- This piece is the seat of a spray pump's outlet valve, and it travels with the pump's hollow stem.
- Heights are from the seat face, upward.
- Piston: a soft ring, 4.2 to 5.3 mm in diameter, rests on the seat with 18 N and lifts 0.8 mm to spray.
- Stem: 4 mm outside, its foot at 0.5. Its 2.5 mm bore widens to 3.2 mm at a ledge at 6.0. The piece must hold there without end play, after a plain push from below.
- Liquid must pass from the lifted ring into the stem and on past the ledge.
- Return spring: 2.8 mm inside, pushes up at −1.0 with 7 to 17 N.
- Stop: six ribs, from 2.45 mm radius outward, meet the underside with up to 100 N.
- It moves in a 9 mm cylinder, whose foot narrows to 7.8 mm; at the end of the stroke the underside is 0.6 mm inside that narrow part. The piston also has a lip that hangs round the piece down to −0.8, and is 7.8 mm inside at the seat face. Liquid must get round the piece.
- Water and alcohol; 5 million a year.

One moulding has to be valve seat, liquid passage and snap. Acetal suits all three: it is springy, and moulds to a smooth face. One plate of the mould forms the whole seat, so no flash crosses it.

The head is 7 mm across and 1 mm thick, which covers the piston's ring, reaches the stop ribs and leaves 0.4 mm all round for liquid, both inside the piston's lip and at the cylinder's narrow foot. That gap is about 9 mm², and the two ports above the seat have only 2 × 0.7 × 0.5 = 0.7 mm², so it does not throttle the spray. A 2.6 mm spigot below centres the spring.

Above the seat, a 3.6 mm step carries the stem's foot at 0.5, with ports cut through it. The 2.3 mm shank has an eye 0.7 mm wide and 10 mm long, which is both the liquid's way up and the snap's spring. The barbs must close 0.3 mm a side to pass the 2.5 mm bore, and the eye allows 0.35. Each side is 0.8 mm thick, so the strain is about 12 × 0.3 × 0.8 / 10² = 3%. The barbs' backs slope slightly and draw the stem down tight.

The part in FreeCAD (millimetres):

```python
"""Poppet. The valve's seat. The liquid rises through the eye in its shank, whose sides spring in to let their barbs pass a ledge in the stem.

The barbs' backs slope a little, and so draw the step tight against the stem's foot."""

import FreeCAD as App
import Part
from FreeCAD import Vector

PLAY = 0.2  # between moulded pieces that move
HEAD_R, HEAD_T, SPIGOT_H, PORT_H = 3.5, 1, 2.5, 0.5
SHANK_R, SHANK_L, EYE_W, EYE_L, BRIDGE_W, BARB, BARB_Z = 1.15, 12, 0.7, 10, 1.2, 0.4, 5.5
STEM_FOOT_R = 2
RETURN_SPRING = dict(wire=0.6, outer=4)
ORIGIN, AXIS = Vector(0, 0, 0), Vector(0, 0, 1)


def section(*points):
    """A closed outline in the XZ plane through (r, z) points."""
    outline = [Vector(r, 0, z) for r, z in points]
    return Part.Face(Part.makePolygon(outline + outline[:1]))


barb_z, spigot_r = PORT_H + BARB_Z, RETURN_SPRING["outer"] / 2 - RETURN_SPRING["wire"] - 0.1
poppet = section((0, 0), (STEM_FOOT_R - PLAY, 0), (STEM_FOOT_R - PLAY, PORT_H), (SHANK_R, PORT_H), (SHANK_R, SHANK_L - 1.2),
                 (SHANK_R - BARB, SHANK_L), (0, SHANK_L)).revolve(ORIGIN, AXIS, 360)
poppet = poppet.rotated(ORIGIN, AXIS, 90)  # puts the seam where the eye and ports cut it away
barb = section((0, -0.03), (SHANK_R - BARB - 0.02, -0.03), (SHANK_R, 0.08), (SHANK_R - BARB - 0.1, 1.6),
               (0, 1.6)).revolve(ORIGIN, AXIS, 360)
barb = barb.translated(Vector(-BARB, 0, barb_z))
poppet = poppet.fuse(barb).fuse(barb.rotated(ORIGIN, AXIS, 180))

eye = Part.makeBox(EYE_W, 2 * HEAD_R, EYE_L, Vector(-EYE_W / 2, -HEAD_R, PORT_H))
poppet = poppet.cut(eye)
for y in (BRIDGE_W / 2, -BRIDGE_W / 2 - HEAD_R):  # ports in the step, and grooves past the tip
    poppet = poppet.cut(Part.makeBox(EYE_W, HEAD_R, SHANK_L, Vector(-EYE_W / 2, y, 0)))

head = section((0, 0), (HEAD_R, 0), (HEAD_R, -HEAD_T), (spigot_r, -HEAD_T), (spigot_r - 0.4, -HEAD_T - SPIGOT_H),
               (0, -HEAD_T - SPIGOT_H)).revolve(ORIGIN, AXIS, 360)

result = poppet.fuse(head).removeSplitter()
Part.show(result)
```
